The owner of a wiping robot fills its water tank through a hole in the lid. Design the closure.

- Hole: 14 mm across, in a lid 1.8 mm thick at the hole; free space below.
- The tank slides out of the robot under a screw head that passes 1 mm above the lid. Nothing may stand higher.
- A pump draws the tank empty while the closure is in place, so air must get in.
- Opened and closed by wet fingers, without tools, perhaps every day.
- Must stay in when the tank is carried.
- Clean tap water, room temperature.
- Quantity: 100,000 a year.

Only 1 mm is free above the lid, which rules out a screw cap or a knob. A soft plug fits: silicone, pressed in one piece, which stays elastic through daily use in water.

The flange is 18 mm across and 0.7 mm thick, so it clears the screw head. A flat tab of the same thickness reaches 5 mm past it for the fingernail.

The neck is 14.4 mm across in the 14 mm hole and seals by its squeeze. Below the lid a bead of 15.2 mm holds the plug in; it tapers to 13.2 mm so that the plug finds the hole. The plug is hollow from below, which lets the bead fold inward on the way through and strip from the mould.

A 0.8 mm hole in the middle lets air in as the pump draws. A tank held upside down can drip through it.

The model, in build123d:

```python
"""Fill plug, upright on the hole's axis. The lid's underside lies at z = BIN_TOP, its top BIN_WALL higher."""

import math
from build123d import *

DRAFT = 0.6
BIN_TOP = 60
BIN_WALL = 1.8
CUT = Mode.SUBTRACT


def tan(angle):
    return math.tan(math.radians(angle))


def rect(x0, x1, y0, y1, r=0):
    with BuildSketch(mode=Mode.PRIVATE) as sketch:
        with Locations(((x0 + x1) / 2, (y0 + y1) / 2)):
            RectangleRounded(abs(x1 - x0), abs(y1 - y0), r) if r else Rectangle(abs(x1 - x0), abs(y1 - y0))
    return sketch.face()


def polygon(points, r=0):
    """Corners (x, y), rounded by r, or (x, y, radius)."""
    face = Face(Wire.make_polygon([p[:2] for p in points]))
    for p in points:
        if radius := (p[2] if len(p) > 2 else r):
            face = face.fillet_2d(radius, [face.vertices().sort_by_distance(p[:2])[0]])
    return face if face.normal_at().Z > 0 else -face


def grown(face, by):
    return Face(face.outer_wire().offset_2d(by, kind=Kind.INTERSECTION)) if by else face


def drafted(face, z0, z1, draft=DRAFT, on=Plane.XY):
    """The sketch at height z0, drawn to z1 and narrowing on the way."""
    if not draft:
        return on * Solid.extrude(Pos(0, 0, z0) * face, (0, 0, z1 - z0))
    end = grown(face, -abs(z1 - z0) * tan(draft))
    return on * Solid.make_loft([Pos(0, 0, z0) * face.outer_wire(), Pos(0, 0, z1) * end.outer_wire()], ruled=True)


def turned(profile, at=(0, 0), start=0, arc=360):
    """A section of (r, z) or (r, z, corner radius), revolved about an upright axis."""
    return Pos(*at[:2]) * Rot(0, 0, start) * Solid.revolve(Plane.XZ * polygon(profile), arc, Axis.Z)


def peg(d, z0, z1, at=(0, 0), draft=DRAFT, on=Plane.XY):
    return on * turned([(0, z0), (d / 2, z0), (d / 2 - abs(z1 - z0) * tan(draft), z1), (0, z1)], at)


def pad(face, z0, z1, draft=DRAFT, on=Plane.XY):
    add(drafted(face, z0, z1, draft, on))


def holes(points, d, z0, z1, draft=0, on=Plane.XY):
    add([peg(d, z0, z1, p, draft, on) for p in points], mode=CUT)


top = BIN_TOP + BIN_WALL
with BuildPart() as plug:
    add(turned([(0, top + 0.7), (9, top + 0.7), (9, top), (7.2, top), (7.2, BIN_TOP), (7.6, BIN_TOP), (6.6, BIN_TOP - 2), (5.4, BIN_TOP - 2), (5.4, top - 0.8), (0, top - 0.8)]))
    pad(rect(-3, 3, -14, -7, 2), top, top + 0.7, 0)
    holes([(0, 0)], 0.8, BIN_TOP, top + 1)  # lets air in as the pump draws

result = plug.part
```
